A lift drive stands in a box with two removable sheet covers. Each long edge of a cover is held by only two screws, and tends to bow between them. A part is wanted to press that edge down.

- Datum: the cover's middle line (x) and the wall's lower end (y), in mm.
- The cover is 2 thick, 320 wide, and runs from y = 1 to 524.
- It lies against a 12 mm wall with M4 threads at x = 154, y = 25 and 500; the other edge is the mirror image. The same screws hold both sheets.
- A cable grommet at (100, 10) is 17 across and must stay free.
- The part may not stand out past the cover's edges.
- Indoor use; 48 a year.

The covers' screws are 475 mm apart, and a 2 mm sheet alone bows off the wall between them. A second 2 mm strip on top, under the same screws, doubles the edge's stiffness and adds no fastener.

It is a plain strip of 5052, 45 × 523 mm, cut by laser with two 4.5 mm holes. It ends flush with the cover on the outside. Its inner edge, at x = 115, stays 6.5 mm clear of the grommet, which reaches to 108.5.

The holes lie 24 mm from each end, so the strip can be turned round. One part therefore fits the left and right edges of both covers.

A fold along the cover's edge would be stiffer, but toward the wall it would have to go round it, and away from the wall it would stand up from the cover; either way the cover would need bending as well as cutting. The flat strip leaves the cover flat as well, and both can be cut from the same sheet.

The part in CadQuery (millimetres):

```python
"""Housing strip. It lies over a cover's edge, under the same screws."""

import cadquery as cq

DECK_Z = 900
CLEAR = {3: 3.4, 4: 4.5, 5: 5.5, 6: 6.6, 8: 9}

HOUSING_X = 160
HOUSING_Z = 375
WALL_T = 12
COVER_T = 2
WALL_H = DECK_Z - HOUSING_Z
COVER_ROWS = (25, WALL_H - 25)
STRIP_W = 45

result = (
    cq.Workplane("XY")
    .box(STRIP_W, WALL_H - 2, COVER_T, centered=False)
    .translate((HOUSING_X - STRIP_W, 1, 0))
    .faces(">Z")
    .workplane(origin=(0, 0, COVER_T))
    .pushPoints([(HOUSING_X - WALL_T / 2, y) for y in COVER_ROWS])
    .hole(CLEAR[4])
)
```
